This is the housing of a small check valve for purge gas, 5 l/min of nitrogen. Heights are from its inlet end.

It is pushed into a rubber cup with a 16 mm bore, where a bead at mid-height, 15 mm across inside, grips and seals it. It must fill 17 mm of height between the cup's floor, a ring open to 12 mm, and a 16 mm filter disc. Half of the valves are fitted the other way up, so the filter may lie on either end, and gas must reach most of its face.

Inside, a poppet 11.5 mm across its guides lifts 2 mm. It carries a rubber washer, 9.8 mm across, whose sealing face rests at 2.7 when free; a 4.6 mm nose reaches 1.2 mm beyond. A spring presses it with 0.04 N. The valve must open at 0.5 to 1 kPa. A lid of the same plastic, 13.6 mm across and 1.4 thick, is welded in with its inner face at 15. Clean, no grease. It also meets deionised wash water, and must stand 15 to 70 °C. We need 12,000 a year.

The opening pressure sizes the seat. With 0.04 N, 1 kPa needs 40 mm² and 0.5 kPa needs 80 mm², so the seat must be between 7.1 and 10.1 mm across. I take 8.4, which gives 0.7 kPa and keeps it inside the 9.8 mm washer.

The seat is a ring 0.8 mm high with a crest only 0.3 wide, at height 2.8. The washer's free face would lie 0.1 lower, so it bends by that much and beds itself. A 6 mm hole passes the gas and clears the nose.

PP moulds cleanly, welds to its lid and stands water at 70 °C. One core pin forms bore and seat together, so they are concentric; the bore widens from 11.9 to 12.3 mm for draft. A step at 15 carries the lid. The inlet end is dished by 0.6 mm, so a filter lying there is fed over its face and not just at the hole.

The part in build123d (millimetres):

```python
"""Valve body."""

from build123d import *

VALVE_R = 8
VALVE_H = 17
VALVE_WALL = 2
DISH = 0.6
CREST_R = 4.2
CREST_Z = 2.8


def outline(points, radius=0):
    """A closed outline; its corners are rounded only if a radius is given."""
    with BuildSketch() as shape:
        with BuildLine():
            FilletPolyline(*points, radius=radius, close=True) if radius else Polyline(*points, close=True)
        make_face()
    return shape.sketch


def turned(profile):
    """A round body from its half section (r, z)."""
    with BuildPart() as body:
        with BuildSketch(Plane.XZ):
            add(outline(profile))
        revolve(axis=Axis.Z)
    return body.part


bore, step = VALVE_R - VALVE_WALL, VALVE_H - VALVE_WALL

result = turned([(3, DISH), (bore + 0.4, DISH), (bore + 0.8, 0), (VALVE_R - 0.2, 0), (VALVE_R, VALVE_H),
               (bore + 0.85, VALVE_H), (bore + 0.8, step), (bore + 0.15, step), (bore - 0.05, VALVE_WALL),
               (CREST_R + 0.7, VALVE_WALL), (CREST_R + 0.15, CREST_Z), (CREST_R - 0.15, CREST_Z), (CREST_R - 0.7, VALVE_WALL), (3, VALVE_WALL)])
```
